The battery of a 30 kg outdoor robot sits in a welded aluminium tub, and we need the wall that closes the tub at its front and rear, 60 a year. Measured from the ground and the robot's centreline, the wall stands on a floor at 72.28 mm and reaches a flat plate at 216 mm. It runs from a side wall 87.72 mm left of centre to a hatch frame 73 mm right of it. Floor and side wall are one folded sheet, 2.28 mm thick, with an inner bend radius of 2.5 mm.

The rear wall carries two axle brackets, the right one shared with the hatch frame, at up to 150 N each. The front one carries a strut on the centreline, 92 mm up, which brings 300 N and a moment of 44 N m about the vertical when a wheel is knocked. Above it hangs the steering servo's shelf. Spray must stay out of the battery's room.

Everything round this wall is welded aluminium, so this is aluminium too: 5052-H32, which welds well and resists road spray. A flat laser-cut blank does the job; the neighbours supply the edges, so it needs no folds.

The blank is 160.72 × 143.72 mm and fills the opening. Its lower left corner is rounded to 3 mm, just more than the fold's 2.5 mm, so the plate seats on floor and side wall instead of riding up on the bend.

The brackets and the strut push square to the plate, where thin sheet is weak. At 4.76 mm it is (4.76 / 2.28)³ = 9 times as stiff in bending as the tub's own sheet. There are no holes: the brackets are welded on, and nothing has to be sealed later. The same blank serves both ends.

CAD program (build123d, mm):

```python
"""Bulkhead, laid flat and seen from the robot's rear: x runs right from the centreline, y up from the ground."""

from functools import cache
from build123d import *

THIN, SHEET, PLATE = 2.28, 3.04, 4.76  # stock sheet
BEND_R = {THIN: 2.5, SHEET: 4, PLATE: 6}
FRAME_Z = 216
TUB_X = 90
TUB_Z = 70
HATCH_X = 73


def outline(points, plane=Plane.XY, radius=0, grow=0):
    points = [Vector(p) for p in points]
    turn = sum(a.cross(b).Z for a, b in zip(points, points[1:] + points[:1]))
    with BuildSketch(plane) as sketch:
        Polygon(*[(p.X, p.Y) for p in points[::1 if turn > 0 else -1]], align=None)
        if grow:
            offset(amount=grow, kind=Kind.INTERSECTION)
        if radius:
            fillet(sketch.vertices(), radius)
    return sketch.sketch


def oblong(u, v, plane=Plane.XY, radius=0):
    return outline([(u[0], v[0]), (u[1], v[0]), (u[1], v[1]), (u[0], v[1])], plane, radius)


@cache
def make_bulkhead():
    with BuildPart() as bulkhead:
        with BuildSketch() as plate:
            add(oblong((THIN - TUB_X, HATCH_X), (TUB_Z + THIN, FRAME_Z)))
            fillet(plate.vertices().group_by(Axis.Y)[0].sort_by(Axis.X)[0], BEND_R[THIN] + 0.5)
        extrude(amount=PLATE)
    return bulkhead.part


result = make_bulkhead()
```
